Dust is laid by two nozzles ahead of a sweeping brush. Design the water pipe that carries them, 50 a year.

Take the machine's middle as datum. The nozzles are bought and clip round a 12 tube at 394 to each side, drawing water through its underside. Four mild steel lugs, 6 thick, take the pipe in half-round seats open from below, and it is welded to them; their inner faces are at 150 and 470 to each side.

Hoses come from behind and above, one to each end. Their push-in fittings grip 12 tube and need 18 of straight, round end. Nothing may reach beyond 570 from the middle.

It carries clean water at pump pressure, outdoors, with brush dirt all round it.

Fittings, clips and lugs all ask for 12 tube, so the pipe is a single length of 12 × 1.5 in stainless 304. Standing water would rust plain steel from inside and block the nozzles.

Each end is bent once, at 525 from the middle, on a 24 radius. The bend starts at 501, clear of the outer lug, which ends at 476. The legs point back and up at 55°, toward the hoses. Each leg is 50 long from the corner. The bend takes 24 of that and leaves 26 straight, enough for the fitting's 18.

Two 3 mm holes through the underside at 394 feed the nozzles. The middle is straight, so the pipe rises into all four open seats at once. Only the welds keep it there; they join stainless to mild steel, and so take 309L filler. Both legs lie in one plane with the middle, so one bender setting makes both.

The model, in build123d:

```python
"""Spray bar. Its legs point back and up, and take the hoses."""

import math
from build123d import *

SPRAY_D = 12
SPRAY_X = 525
NOZZLE_X = 394


def polar(r, angle, about=(0, 0)):
    return about[0] + r * math.cos(math.radians(angle)), about[1] + r * math.sin(math.radians(angle))


TOP = (Align.CENTER, Align.CENTER, Align.MAX)
UP = (0, 0, 1)
DOWN = (0, 0, -1)
SIDES = (1, -1)


def at(point, z=UP, x=None):
    """A place with its z axis along z."""
    return Plane(point, x_dir=x or ((0, 1, 0) if abs(Vector(z).normalized().X) > 0.9 else (1, 0, 0)), z_dir=z).location


def bore(d, depth, places):
    """Holes that run from each place along its -z."""
    with Locations(*places):
        Cylinder(d / 2, depth, align=TOP, mode=Mode.SUBTRACT)


SPRAY_LEG, SPRAY_BEND, SPRAY_TILT = 50, 24, 55
SPRAY_END = polar(SPRAY_LEG, SPRAY_TILT)

with BuildPart() as bar:
    with BuildLine():
        path = FilletPolyline((-SPRAY_X, *SPRAY_END), (-SPRAY_X, 0, 0), (SPRAY_X, 0, 0), (SPRAY_X, *SPRAY_END), radius=SPRAY_BEND)
    with BuildSketch(Plane((-SPRAY_X, *SPRAY_END), z_dir=(0, *SPRAY_END))):
        Circle(SPRAY_D / 2)
        Circle(SPRAY_D / 2 - 1.5, mode=Mode.SUBTRACT)
    sweep(path=path)
    bore(3, 3, [at((side * NOZZLE_X, 0, -SPRAY_D / 2), DOWN) for side in SIDES])

result = bar.part
```
